Requirements for the soft seat of a hand-closed gas valve:
- It is pressed into a brass pocket 9.0 mm across and 3 mm deep. The pocket's lip is then rolled in over the last 0.5 mm, down to an 8.0 mm opening.
- It closes on a brass crown with a flat land from 3.6 to 4.6 mm diameter and flanks at 30 degrees.
- Next to the crown, the body lies 1.1 mm below the land. The brass lip must not reach it, even after hard closings.
- Closing force is normally about 1.1 kN, with 2.5 kN as abuse. The insert turns on the crown as it closes.
- It must seal 232 bar of dry breathing air from either side.
- 5,000 a year.

The land is only 6.4 mm², so 1.1 kN presses on it with 170 MPa, and still with 110 MPa when gas under the crown takes off 0.4 kN. The material must yield locally to the crown without being squeezed out of its pocket. PA6 does that, and is firm enough to turn on the brass without tearing. At this size it is simply turned from rod.

The body is 9.1 mm across for a 0.1 mm press fit, and fills the 3 mm pocket. A 0.55 mm chamfer gives the rolled lip a shoulder to close on. At the other end, a 0.4 mm chamfer leads the insert into the pocket.

The 8 mm sealing face stands 0.5 mm out of the lip. With the 1.1 mm below the land, that allows 1.6 mm of bedding before brass meets brass. As the crown sinks in, its flanks share the load. The face is machined flat and smooth, since it makes the seal.

The part in FreeCAD (millimetres):

```python
"""Seat insert. z = 0 is level with the pocket's lip."""

import FreeCAD as App
import Part
from FreeCAD import Vector

EDGE = 0.4
POCKET_D, POCKET_DEPTH, SEAT_INSERT_TIGHT = 9, 3, 0.1
LIP_ROLL = 0.5
SEAT_PROUD = 0.5  # the insert stands out of the lip: it can bed in 1.6 before brass meets brass

d = POCKET_D + SEAT_INSERT_TIGHT
proud_r = POCKET_D / 2 - LIP_ROLL
profile = Part.makePolygon([
    Vector(0, 0, -SEAT_PROUD),
    Vector(proud_r, 0, -SEAT_PROUD),
    Vector(proud_r, 0, 0),
    Vector(d / 2, 0, LIP_ROLL + SEAT_INSERT_TIGHT / 2),
    Vector(d / 2, 0, POCKET_DEPTH - EDGE),
    Vector(d / 2 - EDGE, 0, POCKET_DEPTH),
    Vector(0, 0, POCKET_DEPTH),
    Vector(0, 0, -SEAT_PROUD),
])

result = Part.Face(profile).revolve(Vector(0, 0, 0), Vector(0, 0, 1), 360)
Part.show(result)
```
